A chiller's coolant leaves and returns through two of these, on top of the machine. The user pushes an 8 mm bore hose on and turns the fitting by hand to any direction.

Heights are from the deck, on the turning axis. The fixed socket has a 10.2 bore from 1 to 22. In it sit two O-rings, 10 × 1.5, at heights 5 and 16, in grooves 12.4 across. A DIN 471 ring, 10 × 1, rests on the socket's top at 22 and holds the nozzle against pull. Above it a screwed collar reaches from 23.4 to 26.5, with a 10.4 hole. There is room up to 150.

A caught hose pulls 100 N sideways at the tip. At least 4 L/min of water and glycol must pass, at -15 to 25 °C and 0.2 bar. 4,000 a year.

The O-rings need a smooth 10 mm stem, and 10 mm also suits an 8 mm hose. So one piece of stainless tube can be both stem and hose tail. A 1.5 mm wall leaves a 7 mm bore, and 4 L/min moves at 1.7 m/s.

The tube rises straight, then leans 45° on a 20 mm radius, so the hose leaves sideways without a kink. The bend starts about 14 mm above the collar. Four barbs, 0.5 mm deep at 4.5 mm pitch, are turned into the end, so they don't stand out from the tube. They and the stem's groove are cut after bending, in jaws shaped to the bend.

The ring's groove is 9.6 mm across and the weakest place. The tip is 51 mm above it: 5,100 N mm / 62 mm³ = 82 MPa, against about 200 at yield.

The stem's end tapers to 9 mm. The O-rings stand in to 9.4, so they slide over it uncut.

CAD program (build123d, mm):

```python
"""Nozzle. Its origin is the stem's lower end, 1.5 above the deck."""

from build123d import *

NOZZLE_D = 10
NOZZLE_WALL = 1.5
NOZZLE_R = 20
NOZZLE_RISE, NOZZLE_REACH, NOZZLE_ANGLE = 47, 35, 45
BARBS, BARB_PITCH, BARB_DEPTH, BARB_LAND = 4, 4.5, 0.5, 0.5
SOCKET_TOP = 22
STEM_Z = 1.5
STEM_LEAD = (0.5, 1.5)
RING_Z = SOCKET_TOP - STEM_Z
RING_ROOT = 9.6
RING_GROOVE = 1.1
Z = Vector(0, 0, 1)


def turned(*profile):
    """A round body from its (radius, z) profile."""
    with BuildPart() as body:
        with BuildSketch(Plane.XZ):
            Polygon(*profile, align=None)
        revolve(axis=Axis.Z)
    return body.part


def ring(outside, bore, height):
    return turned((bore / 2, 0), (outside / 2, 0), (outside / 2, height), (bore / 2, height))


def centre_line(points, radius):
    with BuildLine() as line:
        FilletPolyline(*points, radius=radius) if len(points) > 2 else Line(*points)
    return line.wire()


def swept(path, d, wall, heading=None):
    """A tube along a path. The heading is for coils, and is not used here."""
    with BuildPart() as tube:
        with BuildSketch(Plane(path @ 0, z_dir=heading or path % 0)):
            Circle(d / 2)
            Circle(d / 2 - wall, mode=Mode.SUBTRACT)
        sweep(path=path, is_frenet=heading is not None)
    return tube.part


def bent(points, tube, radius=0):
    """A tube through corner points, with its origin at the first."""
    return swept(centre_line([p - points[0] for p in points], radius), *tube)


NOZZLE_TIP = Pos(0, 0, NOZZLE_RISE) * Rot(0, -NOZZLE_ANGLE, 0) * Pos(0, 0, NOZZLE_REACH)
NOZZLE_PATH = [Vector(), Z * NOZZLE_RISE, NOZZLE_TIP.position]

r, (lead, lead_l) = NOZZLE_D / 2, STEM_LEAD
with BuildPart() as nozzle:
    add(bent(NOZZLE_PATH, (NOZZLE_D, NOZZLE_WALL), NOZZLE_R))
    with Locations(*[NOZZLE_TIP * Pos(0, 0, -k * BARB_PITCH) for k in range(BARBS)]):
        add(turned((r - BARB_DEPTH, 0), (r - BARB_DEPTH, -1), (r, BARB_LAND - BARB_PITCH), (r + 1, BARB_LAND - BARB_PITCH), (r + 1, 0)),
            mode=Mode.SUBTRACT)
    with Locations((0, 0, RING_Z)):
        add(ring(NOZZLE_D + 2, RING_ROOT, RING_GROOVE), mode=Mode.SUBTRACT)
    add(turned((r - lead, 0), (r + 1, 0), (r + 1, lead_l), (r, lead_l)), mode=Mode.SUBTRACT)  # lead-in for the O-rings

result = nozzle.part
```
